Please design the shaft inside the feed roller of a 4 inch label printer. Distances are from the middle of the roller.

Silicone is moulded on it from −56 to 56 and trued to 16 across, running on the shaft's own bearing seats. Plain acetal bearings, bore 6.1, sit from 57.2 to 66.2 on both sides and must also hold it endways. On the left a drive gear occupies −75 to −66.7; its bore is 6.0 with a flat 2.53 from the centre. A DIN 6799 clip for a 4 mm groove, 0.7 thick, keeps the gear on. The frame leaves room from −78 to 66.7.

The print head presses with 26 N spread along the rubber. Print fades if the roller bows by more than about 0.03. Pulling labels takes up to 15 N at the rubber, so the gear brings 120 Nmm. Users handle it when they change rollers. Yearly need: 50,000.

Bow decides the middle. With 26 N spread between bearings about 124 apart, an 8 mm steel shaft bows 0.016, while 6 mm would bow 0.05 and fail. So the body is 8, which is bar size and needs no turning there.

The ends are turned to 5.95 for the bearings. The shoulders fall at ±57, 0.2 short of each bearing, so they hold the roller endways without pinching. Because the rubber is trued on these seats, it runs true with them.

The steel is free-cutting 11SMnPb30, as nearly all the work is turning, and it is nickel plated against handling.

On the left, a flat 2.5 from the centre is milled from the end to −66.7, exactly the gear's inner face, so the step at its end stops the gear. On the other side the clip sits in a groove 0.75 wide and 4 across. The shaft runs from −77 to 66, with 0.3 chamfers to lead it into gear and bearings.

The model, in CadQuery:

```python
"""Platen shaft."""

import cadquery as cq

SHAFT_D, JOURNAL_D, FLAT, SHOULDER_X, SHAFT_LEFT, SHAFT_RIGHT = 8, 5.95, 2.5, 57, -77, 66
GEAR_X = -75
GEAR_HUB = 8.3
CLIP_D = 4
CLIP_T = 0.7

CLIP_X, FLAT_END = GEAR_X - CLIP_T - 0.1, GEAR_X + GEAR_HUB

shaft = (
    cq.Workplane("XY", origin=(0, 0, SHAFT_LEFT))
    .circle(JOURNAL_D / 2)
    .extrude(SHAFT_RIGHT - SHAFT_LEFT)
    .faces("<Z or >Z")
    .edges()
    .chamfer(0.3)
)
shaft = shaft.union(cq.Workplane("XY").circle(SHAFT_D / 2).extrude(SHOULDER_X, both=True))

# groove for a DIN 6799 clip
groove = (
    cq.Workplane("XY", origin=(0, 0, CLIP_X))
    .circle(SHAFT_D / 2)
    .circle(CLIP_D / 2)
    .extrude(CLIP_T + 0.05)
)
flat = (
    cq.Workplane("XY", origin=(0, FLAT + 2, SHAFT_LEFT))
    .rect(10, 4)
    .extrude(FLAT_END - SHAFT_LEFT)
)

result = shaft.cut(groove).cut(flat)
```
